A floor scrubber's brush deck hangs on two pairs of arms, one above the other. This part holds the arms' front pivots on one side; with two per machine we need 600 a year.

Take y rearward from the back face of the front wall, and z from the floor. The pivots are shoulder screws of 8 with M6 threads, at y = 51, z = 150 and 230. The wall is 3 mm sheet. Centred between the two hangers, whose inner faces stand 60 apart, it has a window 64 wide from z = 131 to 161. A nose plate with the castor pushes on its other face at z = 100 to 106. The chassis, 4.8 thick, has its underside at z = 205 and ends at y = 33, where the deck's bay begins.

The raised deck has its top at z = 135 and its nearest edge at y = 30.

If the deck snags, the wheels push with 800 N at floor level. For one hanger that is about 1,000 N rearward at the lower pivot and 600 N forward at the upper one.

One flat plate of 6.35 mm mild steel, laser-cut, can reach both pivots and both things that hold it. It stands upright in the direction of the arms' pull, so the loads lie almost in its plane. Above the chassis it is 32 mm wide: 600 N at 25 mm gives 15 N m and about 14 MPa. The thickness comes from the M6 threads, which get six turns. They are tapped after welding, in line with the opposite plate.

The lower edge runs at z = 139, which leaves 4 mm over the raised deck. Ahead of the deck the plate goes on down to z = 100 as a foot, tapering to 14 mm. This foot is a rib on the thin wall, just where the castor tries to bend it.

One tab enters the chassis and one the wall, so the plate can't be welded in askew. The wall's window runs 2 mm under the plate's inner side, so from z = 131 to 161 the plate is welded to the wall on its outer side only.

The part in OpenSCAD (millimetres):

```openscad
// Deck hanger, drawn flat: x runs rearward, with the wall's back face at -433; y is the height over the floor, and z the thickness.

$fn = 96;

T3 = 3.04;
T5 = 4.76;
T6 = 6.35;
SLOT_WALL = -436;
NOSE_Z = 100;
CHASSIS_Z = 205;
BAY_Y = [-400, -184];
TAB_W = 12;
TAB_SINK = 0.5;
DECK_HANGER_TAB = [-416, 115];
DECK_PIVOT_Y = -382;
DECK_PIVOTS = [150, 230];

function unit(v) = v / norm(v);

// The arc that rounds the corner at spot, between its neighbours.
function arc(before, spot, after, r) =
    let (
        a = unit(before - spot),
        b = unit(after - spot),
        half = acos(a * b) / 2,
        centre = spot + unit(a + b) * r / sin(half),
        start = spot + a * r / tan(half) - centre,
        from = atan2(start.y, start.x),
        turn = sign(cross(b, a)) * (180 - 2 * half),
        steps = ceil($fn * abs(turn) / 360)
    )
    [for (i = [0 : steps]) centre + r * [cos(from + turn * i / steps), sin(from + turn * i / steps)]];

// Lines through [u, v, corner radius].
function path(points) =
    let (n = len(points), spots = [for (p = points) [p.x, p.y]])
    [for (k = [0 : n - 1])
        each points[k][2] == 0
            ? [spots[k]]
            : arc(spots[(k + n - 1) % n], spots[k], spots[(k + 1) % n], points[k][2])];

// A tab with its root at the origin, pointing along y into a sheet of thickness t.
module tab(t) {
    polygon([
        [TAB_W / 2, -2],
        [TAB_W / 2, t - TAB_SINK - 0.8],
        [TAB_W / 2 - 0.8, t - TAB_SINK],
        [-TAB_W / 2 + 0.8, t - TAB_SINK],
        [-TAB_W / 2, t - TAB_SINK - 0.8],
        [-TAB_W / 2, -2]
    ]);
}

// Its foot is a rib that stiffens the bulkhead behind the castor.
module flat_deck_hanger() {
    wall = SLOT_WALL + T3;
    rear = DECK_PIVOT_Y + 14;
    low = DECK_PIVOTS[0];
    high = DECK_PIVOTS[1];
    edge = [
        [wall, NOSE_Z, 0],
        [wall + 14, NOSE_Z, 3],
        [wall + 28, low - 11, 3],
        [rear, low - 11, 8],
        [rear, high + 14, 8],
        [BAY_Y[0] + 0.2, high + 14, 8],
        [BAY_Y[0] + 0.2, CHASSIS_Z, 0],
        [wall, CHASSIS_Z, 0]
    ];

    difference() {
        union() {
            polygon(path(edge));
            translate([DECK_HANGER_TAB[0], CHASSIS_Z]) tab(T5);
            translate([wall, DECK_HANGER_TAB[1]]) rotate(90) tab(T3);
        }
        for (z = DECK_PIVOTS)
            translate([DECK_PIVOT_Y, z]) circle(d = 6);
    }
}

linear_extrude(height = T6) flat_deck_hanger();
```
